The torch of a welding robot bolts to this hollow rotating end piece. Depths count back from its mounting face. The torch side needs a 45 H7 bore, six M4 threads on a 55 mm circle from 0°, and a 4 mm dowel hole on that circle at 90°. A 65 mm lip seal runs at 1 to 5 mm. A 70 × 86 × 8 mm crossed-roller bearing lies at 9 to 17, then a 2 mm clamp ring. A gear with a 50 mm bore lies at 19 to 29, with six M3 threads on a 56 mm circle from 45°. A 50 mm seal runs at 31 to 35, and the housing's inner wall is at 46. A plastic liner inside needs a stop at 40 mm. It carries 10 kg, 60 mm ahead of the face, and a 22 N m peak torque; 400 a year.

Two seals, a bearing and a gear all run on this piece, so it is turned from C45 tube, and steel gives the seal lips a harder track than aluminium would.

From the face back it steps from 65 mm for the front seal to a 75 mm collar, a 70 mm bearing seat and a 50 mm tube for gear and rear seal. The bearing seat is 0.3 mm shorter than the bearing, so the clamp ring always grips the inner ring.

Six M3 screws, sunk 7 mm into the face, pull gear and clamp ring against the bearing. The peak torque asks 22/0.028/6 = 131 N of each, which friction holds.

They stand 15° from the M4 threads, leaving about 2 mm of steel between the holes.

The bore is 45 mm and narrows to 43 at 40 mm deep, which stops the liner. The tube ends 2 mm short of the housing's inner wall, with a 3 mm taper, because it enters the rear seal against the lip.

The model, in FreeCAD:

```python
"""Tool flange. The mounting face is at z = 100 and looks to +z; a depth counted back from it is 100 - z."""

import math
import FreeCAD as App
import Part
from FreeCAD import Vector

FLANGE_X = 100
STOCK, LEAD_IN = 3, 0.5
TIGHT = 0.02
PITCH = {3: 0.5, 4: 0.7, 5: 0.8, 6: 1, 8: 1.25, 10: 1.5, 12: 1.75, 14: 2}
CORE = {3: 2.5, 4: 3.3, 5: 4.2, 6: 5, 8: 6.8, 10: 8.5, 12: 10.2}
CLEAR = {3: 3.4, 4: 4.5, 5: 5.5, 6: 6.6, 8: 9, 10: 11, 14: 15.5}
DRILL_POINT, CUT_ABOVE = 140, 0.5
DOWEL_PIN = (4, 12)
CROSSED_ROLLER = (70, 86, 8)
FLANGE_SEAL, TUBE_SEAL = (65, 75, 4), (50, 58, 4)
HEAD_REAR = 55
ROLLER_X = 83
GEAR_PCD = 56
LINER_NOSE = 43
LINER_STEP = 60
TOOL_BORE, TOOL_PCD, TOOL_DOWEL_TURN = 45, 55, 90  # tool flange: 45 H7 pilot, six M4 and a 4 H7 dowel hole at the top


def polar(r, angle):
    return Vector(r * math.cos(math.radians(angle)), r * math.sin(math.radians(angle)), 0)


def ring(pcd, count, first=0):
    return [polar(pcd / 2, first + 360 * k / count) for k in range(count)]


def turned(profile):
    """A profile of (diameter, level) points, revolved about z."""
    points = [Vector(d / 2, 0, z) for d, z in profile]
    face = Part.Face(Part.makePolygon(points + points[:1]))
    return face.revolve(Vector(0, 0, 0), Vector(0, 0, 1), 360)


def before_reamer(d):
    return round(d - (0.2 if d <= 13 else 0.5), 1)


def point_length(d):
    return d / 2 / math.tan(math.radians(DRILL_POINT / 2))


def drilled(level, d, depth, above):
    """A drilled hole with its point below the full depth."""
    return turned([(0, level + above), (0, level - depth - point_length(d)), (d, level - depth), (d, level + above)])


def finished(level, d, depth, core, deep):
    """A tapped or reamed hole, with the deeper core hole that is drilled before it."""
    return turned([(0, level + CUT_ABOVE), (0, level - deep - point_length(core)), (core, level - deep),
                   (core, level - depth), (d, level - depth), (d, level + CUT_ABOVE)])


ROLLER_FRONT, ROLLER_SEAT = ROLLER_X + CROSSED_ROLLER[2], ROLLER_X + 0.3
GEAR_SCREW_FACE = FLANGE_X - 7
RIM, RIM_FRONT = 75, ROLLER_FRONT + 2.5
TOOL_FLANGE = [
    (TUBE_SEAL[0] - 2, HEAD_REAR + 1), (TUBE_SEAL[0] - TIGHT / 2, HEAD_REAR + 4),  # a long lead-in, since the tube enters its seal against the lip
    (TUBE_SEAL[0] - TIGHT / 2, ROLLER_SEAT),
    (CROSSED_ROLLER[0] - 2 * LEAD_IN, ROLLER_SEAT), (CROSSED_ROLLER[0], ROLLER_SEAT + LEAD_IN),
    (CROSSED_ROLLER[0], ROLLER_FRONT),
    (RIM - 2 * LEAD_IN, ROLLER_FRONT), (RIM, ROLLER_FRONT + LEAD_IN),
    (RIM, RIM_FRONT - LEAD_IN), (RIM - 2 * LEAD_IN, RIM_FRONT),
    (FLANGE_SEAL[0], RIM_FRONT),
    (FLANGE_SEAL[0], FLANGE_X - LEAD_IN), (FLANGE_SEAL[0] - 2 * LEAD_IN, FLANGE_X),
    (TOOL_BORE + 2 * LEAD_IN, FLANGE_X), (TOOL_BORE, FLANGE_X - LEAD_IN),
    (TOOL_BORE, LINER_STEP),
    (LINER_NOSE, LINER_STEP),
    (LINER_NOSE, HEAD_REAR + 1 + LEAD_IN), (LINER_NOSE + 2 * LEAD_IN, HEAD_REAR + 1),
]
GEAR_SPOTS, TOOL_SPOTS, TOOL_DOWEL_AT = ring(GEAR_PCD, 6, 45), ring(TOOL_PCD, 6), polar(TOOL_PCD / 2, TOOL_DOWEL_TURN)

gear_seat = Part.makeCylinder(6 / 2, FLANGE_X - GEAR_SCREW_FACE + CUT_ABOVE, Vector(0, 0, GEAR_SCREW_FACE))
gear_hole = drilled(GEAR_SCREW_FACE, CLEAR[3], GEAR_SCREW_FACE - ROLLER_X + 0.5, STOCK)
tool_hole = finished(FLANGE_X, 4, 10.5, CORE[4], 10.5 + 3 * PITCH[4])
dowel_hole = finished(FLANGE_X, DOWEL_PIN[0], DOWEL_PIN[1] / 2, before_reamer(DOWEL_PIN[0]), DOWEL_PIN[1] / 2 + 1)

seats = [gear_seat.translated(at) for at in GEAR_SPOTS]
holes = [gear_hole.translated(at) for at in GEAR_SPOTS]
holes += [tool_hole.translated(at) for at in TOOL_SPOTS]
holes.append(dowel_hole.translated(TOOL_DOWEL_AT))

piece = turned(TOOL_FLANGE)
for tools in (seats, holes):
    piece = piece.cut(tools)

result = piece
Part.show(result)
```
